Each filling nozzle of a benchtop machine is an upright tube of 316 stainless steel, 6 mm outside and 3 mm in bore, and needs a permanent end piece on top that takes a hose of FEP, 4 mm inside and 6 outside. Reagents, oils and serums pass through at up to 2 bar, the hose bends to and fro as the nozzle rises and falls, and nothing else will clamp it there. The bore has to run on without a step that holds liquid, neighbouring nozzles stand 27.5 mm away, and 600 are needed a year.

It will be welded to a 316 tube and wetted by the same liquids, so it is 316 too, turned from bar: first the barb, then the socket from the other end.

The socket is 6.05 mm wide and 5 deep, so the tube is square before it is welded. Its bottom steps down to a 3 mm bore that carries on the tube's own at the same width.

The barb alone must hold the hose. Its 5 mm crest stretches the 4 mm hose by a quarter; FEP is stiff, so it is pushed on warm and then shrinks behind the crest on to a 4.2 mm neck. At 2 bar the liquid pushes with 0.2 x 19.6 = 4 N. The tip tapers to 3.8 mm to start the hose, and keeps a 0.4 mm wall.

The collar between is 9 mm across and 13 long, with two shallow grooves.

The part in CadQuery (millimetres):

```python
"""Hose ferrule. Welded on the nozzle: a ringed collar, and a barb on which the hose is pushed warm."""

import cadquery as cq

NOZZLE_D = 6
FERRULE_D = 9
FERRULE_RING = (8, 1.5)
FERRULE_SOCKET, FERRULE_H, FERRULE_BARB, FERRULE_RINGS = 5, 13, 10, (4, 8)
BARB_NECK = 4.2
BARB_CREST = 5
BARB_TIP = 3.8
BARB_CONE = 5
BORE = 3


def turned(*profile):
    """Revolves (diameter, z) corners about z."""
    return (
        cq.Workplane("XZ")
        .polyline([(d / 2, z) for d, z in profile])
        .close()
        .revolve(360, (0, 0), (0, 1))
    )


def barb_profile(root, end):
    return [(BARB_NECK, root), (BARB_NECK, end - BARB_CONE), (BARB_CREST, end - BARB_CONE), (BARB_TIP, end)]


top, (ring, width), socket = FERRULE_H + FERRULE_BARB, FERRULE_RING, NOZZLE_D + 0.05
rings = [p for z in FERRULE_RINGS for p in ((FERRULE_D, z), (ring, z), (ring, z + width), (FERRULE_D, z + width))]
ferrule = turned(
    (socket, 0),
    (FERRULE_D, 0),
    *rings,
    (FERRULE_D, FERRULE_H),
    *barb_profile(FERRULE_H, top),
    (BORE, top),
    (BORE, FERRULE_SOCKET),
    (socket, FERRULE_SOCKET),
)

result = ferrule
```
